Covers a motor driver board on the deck of a bench instrument, keeps fingers and splashes off it, and lets out a few watts of heat. From the base's front left corner and the deck's top, the board's bracket has its outer face at x 16.2, with M3 nuts at y 40, z 20 and 147; bracket, board and a cable grommet fill x 16.2 to 92, y 10 to 71 and z up to 154; a column's flat front closes the space at y 74. The housing may reach forward to y 0 and left to x 0, but a moving head comes down at x 124, and the cover must lift off for service; 120 a year.

Deck and column already close two sides, so the housing needs only a front, two flanks and a top. One laser-cut sheet of 1.2 mm DC01 folds into that shape, with corners closed to 0.2 mm and powder coat outside.

It measures 79 x 67 x 158 mm. The left flank lies on the bracket, where two M3 screws hold it through 3.8 mm holes. The right flank clears the grommet by 0.8 mm and stays 30 mm from the moving head. The top clears the bracket by 2.8 mm. With the two screws out, it lifts straight up.

Heat leaves through 30 holes of 4.5 mm in the right flank, 480 mm² in all. They face sideways, away from drops that fall on the top, and are too small for a finger.

The part in CadQuery (millimetres):

```python
"""Front housing."""

import math

import cadquery as cq


def grid(xs, ys):
    return [(x, y) for x in xs for y in ys]


def row(first, pitch, count):
    return [first + pitch * k for k in range(count)]


WIDE_CLEAR = {3: 3.8, 4: 4.8}  # across folds, which stray by 0.3
COVER_T = 1.2
COLUMN_AT = (62, 144)
COVER_W = 140
FRONT_X, FRONT_Y, FRONT_H = (15, 94), (7, COLUMN_AT[1] - COVER_W / 2), 158
VENT_D = 4.5
FRONT_VENTS = grid(row(18, 10, 6), row(51, 15, 5))
FRONT_HOLES = grid((40,), (20, 147))


def block(xs, ys, zs):
    return cq.Workplane("XY", origin=(xs[0], ys[0], zs[0])).box(
        xs[1] - xs[0], ys[1] - ys[0], zs[1] - zs[0], centered=False
    )


def drilled(points, x, d, depth):
    return cq.Workplane("YZ", origin=(x, 0, 0)).pushPoints(points).circle(d / 2).extrude(depth)


def hood_of_sheet(xs, ys, height, t):
    """A face with two side flanges and a top flange folded back, the corners closed to 0.2."""
    (left, right), (front, back) = xs, ys
    bend_y, bend_z = front + 2 * t, height - 2 * t
    s = math.sqrt(0.5)

    # face and side flanges, with square bends of inner radius t
    outside = block(xs, ys, (0, height)).edges("|Z and <Y").fillet(2 * t)
    inside = block((left + t, right - t), (front + t, back), (0, height)).edges("|Z and <Y").fillet(t)
    sides = outside.cut(inside).cut(block(xs, (front, bend_y), (bend_z, height)))

    # top flange
    bend = (
        cq.Workplane("YZ", origin=(left + 2 * t, 0, 0))
        .moveTo(front, bend_z)
        .threePointArc((bend_y - 2 * t * s, bend_z + 2 * t * s), (bend_y, height))
        .lineTo(bend_y, height - t)
        .threePointArc((bend_y - t * s, bend_z + t * s), (front + t, bend_z))
        .close()
        .extrude(right - left - 4 * t)
    )
    leg = block((left + t + 0.2, right - t - 0.2), (bend_y, back), (height - t, height))
    return sides.union(bend.union(leg))


shell = (
    hood_of_sheet(FRONT_X, FRONT_Y, FRONT_H, COVER_T)
    .cut(drilled(FRONT_VENTS, FRONT_X[1] - COVER_T, VENT_D, COVER_T))
    .cut(drilled(FRONT_HOLES, FRONT_X[0], WIDE_CLEAR[3], COVER_T))
)

result = shell
```
